Design the driving pulley in a robot arm's first link. It must turn a 40-tooth pulley, 100 mm away, at 2:1 through a 3GT belt 6 mm wide, centred at z = 6.5 mm. Peak torque is 3 N m.

Zero is the end face of the shaft it sits on. The shaft is 25 mm across, with a 12 mm vacuum nose 0.7 mm high and a 12 × 1 mm O-ring round it. Four M3 threads lie on a 19.5 mm circle from 45°. A 3 mm dowel stands at 0° on that circle. A bearing ring ends at -6.5 mm; the link's floor is at 0.5 mm, with a 34 mm hole.

On top, a still vacuum pipe of 4 mm enters through a 4 × 7 × 2.5 mm bearing over a 4 × 7 × 2 mm seal, top at 13 mm. Six M4 countersunk screws, heads 9 mm, lie under the pulley on a 54 mm circle from 30° and must go in past it. A 4 mm stop pin stands at radius 31 mm, 240°.

Clean air, 150 a year.

The ratio fixes 80 teeth, 75.63 mm over the tips. At 3 N m the belt pulls 3 / 0.0382 = 79 N, which aluminium teeth bear easily. Hard anodising protects them from wear, so I use 6061, turned, with milled teeth.

A 25.02 mm socket, 6 mm deep, centres the pulley on the shaft. The dowel only sets its angle, and the four screws carry the torque. A round hole for the dowel would also fix the radius, where the socket leaves just 0.01 mm of play: a hole 0.05 mm out would keep the pulley off the shaft. So the dowel stands in a slot 3.03 mm wide and 3.5 mm long that points at the axis, and has 0.25 mm of room each way along it. A recess 0.8 mm deep squeezes the 1 mm O-ring by a fifth.

The teeth are 7 mm high for the 6 mm belt. A rim stands 2 mm out below them, so the belt cannot drop to the floor. The rim clears the floor by 1.5 mm.

In the middle, a 12 mm boss rises to 13 mm and holds the small bearing above its seal. Six 9.5 mm holes pass the M4 heads, so the arm comes off whole with the pulley in it, once the four M3 screws are out too. A 4 mm hole takes the stop pin.

CAD program (FreeCAD, mm):

```python
"""Shoulder pulley. The shaft's end face, which is the brief's zero, lies at z = 4 here."""

import math
import FreeCAD as App
import Part
from FreeCAD import Vector

CLEARANCE = {2: 2.2, 2.5: 2.9, 3: 3.4, 4: 4.5, 5: 5.5, 6: 6.6}
COUNTERBORE = {2: 4.2, 2.5: 4.8, 3: 6, 4: 7.6, 5: 9, 6: 11}
INNER_BEARING = (25, 37, 7)
INNER_LANDS = (28.8, 34)
SPINDLE_CIRCLE = 54
SHAFT_NOSE = 12
SHAFT_CIRCLE = 19.5
SHAFT_SOCKET = 6
PIN = (3, 6)  # diameter and length of the dowel that sets the pulley's angle
SHOULDER_SOLE = 3
BELT_PITCH = 3
PITCH_LINE = 0.38
GROOVE_DEPTH, ROOT_R, FLANK_R, FLANK_OFFSET, TIP_R = 1.14, 0.85, 1.52, 0.61, 0.25  # the gaps have the 3GT tooth's own form, which leaves it no play
HUB_TEETH, TEETH_Z, TEETH_H, RIM = 40, 7, 7, 2  # the driven pulley's teeth; this one has twice as many, and a rim under its belt
NUT_TOP = 17
STOP_R = 31
STOP_ANGLE = 240
STOP_PIN = (4, 12)
ACCESS_D = 9.5  # the shoulder screws go in through the pulley, so that the arm comes off whole
VACUUM_BORE = 4.5
PULLEY_GLAND = 0.8
FEED_BEARING, FEED_SEAL = (4, 7, 2.5), (4, 7, 2)  # the vacuum pipe's ball bearing, and the lip seal under it
FEED_POCKET = FEED_BEARING[2] + FEED_SEAL[2]
FEED_D = 12
PLUS_Z = Vector(0, 0, 1)


def polar(radius, angle):
    return radius * math.cos(math.radians(angle)), radius * math.sin(math.radians(angle))


def bolt_circle(d, count, start=0):
    return [polar(d / 2, start + 360 * k / count) for k in range(count)]


def pulley_d(teeth):
    return round(teeth * BELT_PITCH / math.pi - 2 * PITCH_LINE, 2)


def half_section(*corners):
    """The section of a turned piece, from corners (diameter, z) or (diameter, z, chamfer)."""
    sharp = [Vector(c[0] / 2, 0, c[1]) for c in corners]
    points = []
    for k, corner in enumerate(corners):
        here = sharp[k]
        if len(corner) == 3:
            for neighbour in (sharp[k - 1], sharp[(k + 1) % len(sharp)]):
                points.append(here + (neighbour - here).normalize() * corner[2])
        else:
            points.append(here)
    return Part.Face(Part.makePolygon(points + [points[0]]))


def drilled(points, z, d, depth):
    """The cylinders to cut for holes that go down from z."""
    return [Part.makeCylinder(d / 2, depth, Vector(x, y, z - depth)) for x, y in points]


def counterbored(points, z, size, head_depth, depth):
    return drilled(points, z, CLEARANCE[size], depth) + drilled(points, z, COUNTERBORE[size], head_depth)


def gap_flank(teeth):
    """Half a tooth gap that opens toward +x: the ends of its root, flank and tip arcs from the middle outward, and the arcs' centres."""
    outside, reach = pulley_d(teeth) / 2, FLANK_R + TIP_R
    root = Vector(outside - GROOVE_DEPTH + ROOT_R, 0, 0)
    flank = root + Vector(math.sqrt((FLANK_R - ROOT_R) ** 2 - FLANK_OFFSET ** 2), -FLANK_OFFSET, 0)
    out = outside - TIP_R + 0.01
    turn = math.acos((out ** 2 + flank.Length ** 2 - reach ** 2) / (2 * out * flank.Length))
    tip = Vector(*polar(out, math.degrees(math.atan2(flank.y, flank.x) + turn)), 0)
    on_flank = lambda centre: flank + (centre - flank).normalize() * FLANK_R
    return [root - Vector(ROOT_R, 0, 0), on_flank(root), on_flank(tip), tip + Vector(tip).normalize() * TIP_R], [root, flank, tip]


def short_arc(start, end, centre, radius):
    middle = centre + ((start + end) * 0.5 - centre).normalize() * radius
    return Part.Arc(start, middle, end).toShape()


def tooth_gaps(teeth, z, height):
    (middle, knee, shoulder, tip), (_, flank_centre, tip_centre) = gap_flank(teeth)
    root = Part.Arc(Vector(knee.x, -knee.y, 0), middle, knee).toShape()
    flank = [short_arc(knee, shoulder, flank_centre, FLANK_R),
             short_arc(shoulder, tip, tip_centre, TIP_R),
             Part.LineSegment(tip, Vector(tip.x + 2, 0, 0)).toShape()]
    mirrored = [edge.mirror(Vector(0, 0, 0), Vector(0, 1, 0)) for edge in reversed(flank)]
    face = Part.Face(Part.Wire([root] + flank + mirrored))
    face.translate(Vector(0, 0, z))
    gap = face.extrude(Vector(0, 0, height))
    return [gap.rotated(Vector(0, 0, 0), PLUS_Z, 360 * k / teeth) for k in range(teeth)]


def slot(point, z, length, width, height):
    """A slot along x, with its overall length."""
    x, y = point
    r, half = width / 2, (length - width) / 2
    a, b = Vector(x - half, y - r, z), Vector(x + half, y - r, z)
    c, e = Vector(x + half, y + r, z), Vector(x - half, y + r, z)
    wire = Part.Wire([Part.LineSegment(a, b).toShape(),
                      Part.Arc(b, Vector(x + half + r, y, z), c).toShape(),
                      Part.LineSegment(c, e).toShape(),
                      Part.Arc(e, Vector(x - half - r, y, z), a).toShape()])
    return Part.Face(wire).extrude(Vector(0, 0, height))


SHAFT_SCREWS, SHAFT_PIN = bolt_circle(SHAFT_CIRCLE, 4, 45), polar(SHAFT_CIRCLE / 2, 0)
SHOULDER_SCREWS = bolt_circle(SPINDLE_CIRCLE, 6, 30)
STOP = polar(STOP_R, STOP_ANGLE)


def seal_pocket(top, depth):
    """The corners of the pocket for a lip seal, from its mouth to the bore under it."""
    return (FEED_SEAL[1], top, 0.2), (FEED_SEAL[1], top - depth), (VACUUM_BORE, top - depth)


d, top, nose = pulley_d(2 * HUB_TEETH), TEETH_Z + TEETH_H, 1 - SHOULDER_SOLE
floor, socket, gland = nose + SHAFT_SOCKET, INNER_BEARING[0] + 0.02, SHAFT_NOSE + 2.6
gaps = tooth_gaps(2 * HUB_TEETH, TEETH_Z, TEETH_H)

section = half_section((socket, nose, 0.3), (INNER_LANDS[0], nose), (INNER_LANDS[0], TEETH_Z - 1), (d + 2 * RIM, TEETH_Z - 1), (d + 2 * RIM, TEETH_Z), (d, TEETH_Z), (d, top, 0.3),
                       (FEED_D, top), (FEED_D, NUT_TOP, 0.3), *seal_pocket(NUT_TOP, FEED_POCKET),
                       (VACUUM_BORE, floor + PULLEY_GLAND), (gland, floor + PULLEY_GLAND), (gland, floor), (socket, floor))
pulley = section.revolve(Vector(0, 0, 0), PLUS_Z, 360)
pulley = pulley.cut(gaps)

holes = counterbored(SHAFT_SCREWS, top, 3, 3.2, top - floor)
# the dowel's slot points at the axis, so that the socket alone centres the pulley
holes.append(slot(SHAFT_PIN, floor, PIN[0] + 0.5, PIN[0] + 0.03, top - floor))
holes += drilled(SHOULDER_SCREWS, top, ACCESS_D, TEETH_H + 1)
holes += drilled([STOP], top, STOP_PIN[0], TEETH_H + 1)
pulley = pulley.cut(holes).removeSplitter()

result = pulley
Part.show(result)
```
